Behind a 200 x 30 mm window in a circuit breaker's front cover we need a panel that guides the trip setting dial and the test button and shows six settings from 3,500 to 7,000 A. Measured from the window's centre at the level of the case's deck, the cover's skin lies 13.5 to 16 mm in front and leaves room to 23 mm below, with a tab 16 mm wide and 3 mm high in the middle of the window's lower edge. The dial, 74.5 mm right and 1 mm up, turns 60° either way and has an 8 mm shaft on a 22 mm disc whose face is 2.3 mm in front; a spring of 15 mm bore needs 10.7 mm of length there and pushes forward with 42 N, while the button, 80 mm left and 1 mm up, has a 4 mm stem and a 15 mm collar that must rest 7.3 mm in front under 4 N; 10,000 panels a year.

Two springs push this panel forward with 42 + 4 = 46 N, so the cover has to hold it. Ledges reach 7.5 mm under the window's lower edge and 1.5 mm under its upper edge, with 0.1 mm of play. The visible face fills the window with 0.25 mm all round, is notched for the tab, and lies 0.7 mm below the cover's surface.

I injection mould it in flame-retardant PC-ABS as a shallow tray, open at the back for the dial's disc. The roof is 2.3 mm thick over the spring.

Sleeves give the moving parts a longer guide than the roof could. The dial's sleeve is 14 mm outside, so it also centres the 15 mm spring, and it ends 0.6 mm short of the disc. The button's sleeve, 9 mm outside, ends 7.3 mm in front of the deck and is the stop for the collar.

Six ticks, 24° apart and 0.4 mm deep, divide the dial's 120° into the six settings.

CAD program (FreeCAD, mm):

```python
"""Trip panel, drawn in its place in the breaker: x to the right, y up, z to the front.

The window's centre at the level of the deck is at (35, -98, 104).
"""

import math

import FreeCAD as App
import Part
from FreeCAD import Vector

PITCH = 70
POLES = [PITCH * (k - 1.5) for k in range(4)]
MECH_X = POLES[2]
DRAFT, SKIN, PLAY = 0.5, 2.5, 0.2
DECK = 104
FIELD = 120
MAIN_PANEL = (-65, 135)
TRIP_U = (-113, -83)
DIAL = (109.5, -97)
BUTTON = (-45, DIAL[1])  # push to trip, flush with its panel
DIAL_SWING = 60
BAR_U = (-118.5, -85.5)
BAR_FLOOR = DECK - SKIN - PLAY
DIAL_SEAT, PANEL_CEILING = BAR_FLOOR + SKIN, FIELD - 3
BUTTON_TRAVEL = 5
BUTTON_SEAT = DIAL_SEAT + BUTTON_TRAVEL


def span(size, inset=0):
    low, high = size
    return low + inset, high - inset


def about(middle, half):
    return middle - half, middle + half


def patch(xs, ys, z0, z1):
    """Straight box between the given limits."""
    (x0, x1), (y0, y1) = xs, ys
    return Part.makeBox(x1 - x0, y1 - y0, z1 - z0, Vector(x0, y0, z0))


def block(xs, us, d0, d1):
    """Rectangular pad or pocket that narrows by the draft from d0 up to d1."""
    (x0, x1), (y0, y1) = xs, us
    t = (d1 - d0) * math.tan(math.radians(DRAFT))
    # a wedge narrows along its y axis, so it is stood up afterwards
    wedge = Part.makeWedge(x0, d0, -y1, -y1 + t, x0 + t,
                           x1, d1, -y0, -y0 - t, x1 - t)
    return wedge.rotated(Vector(0, 0, 0), Vector(1, 0, 0), 90)


def boss(diameter, point, d0, d1):
    """Round pad or pocket that narrows by the draft from d0 to d1."""
    height = abs(d1 - d0)
    r0 = diameter / 2
    r1 = r0 - height * math.tan(math.radians(DRAFT))
    return Part.makeCone(r0, r1, height, Vector(*point, d0), Vector(0, 0, d1 - d0))


def trip_window(inset, z0, z1):
    window = patch(span(MAIN_PANEL, inset), span(TRIP_U, inset), z0, z1)
    return window.cut(patch(about(MECH_X, 8 + inset), about(TRIP_U[0], 3 + inset), z0, z1))


def trip_panel_room():
    return [
        block(span(MAIN_PANEL, 2.3), (BAR_U[0], TRIP_U[1] - 0.5), DECK, FIELD - 4.6),
        block(span(MAIN_PANEL, 2.3), (TRIP_U[0] + 5.5, TRIP_U[1] - 2.5), DECK, PANEL_CEILING),
    ]


top = FIELD - 0.7
panel = block(span(MAIN_PANEL, 0.1), (BAR_U[0] - 2, TRIP_U[1] + 1.5), DECK, FIELD - SKIN - 0.1)
panel = panel.fuse(trip_window(0.25, top - 2, top)).removeSplitter()
for room in trip_panel_room():
    panel = panel.cut(room)
panel = panel.removeSplitter()

panel = panel.fuse(boss(14, DIAL, top - 1, DIAL_SEAT + SKIN + 0.6))
panel = panel.cut(boss(8.4, DIAL, DIAL_SEAT, top))
panel = panel.fuse(boss(9, BUTTON, top - 1, BUTTON_SEAT + SKIN))
panel = panel.cut(boss(4.4, BUTTON, BUTTON_SEAT, top))

# ticks for 5 to 10 times the rated current, and field lines
tick = patch(about(7.5, 1.5), about(0, 0.5), top - 0.4, top)
for k in range(6):
    angle = 90 - DIAL_SWING + k * 2 * DIAL_SWING / 5
    turned = tick.rotated(Vector(0, 0, 0), Vector(0, 0, 1), angle)
    panel = panel.cut(turned.translated(Vector(*DIAL, 0)))
for x in (75, 93):
    panel = panel.cut(patch(about(x, 0.5), TRIP_U, top - 0.4, top))

result = panel.removeSplitter()
Part.show(result)
```
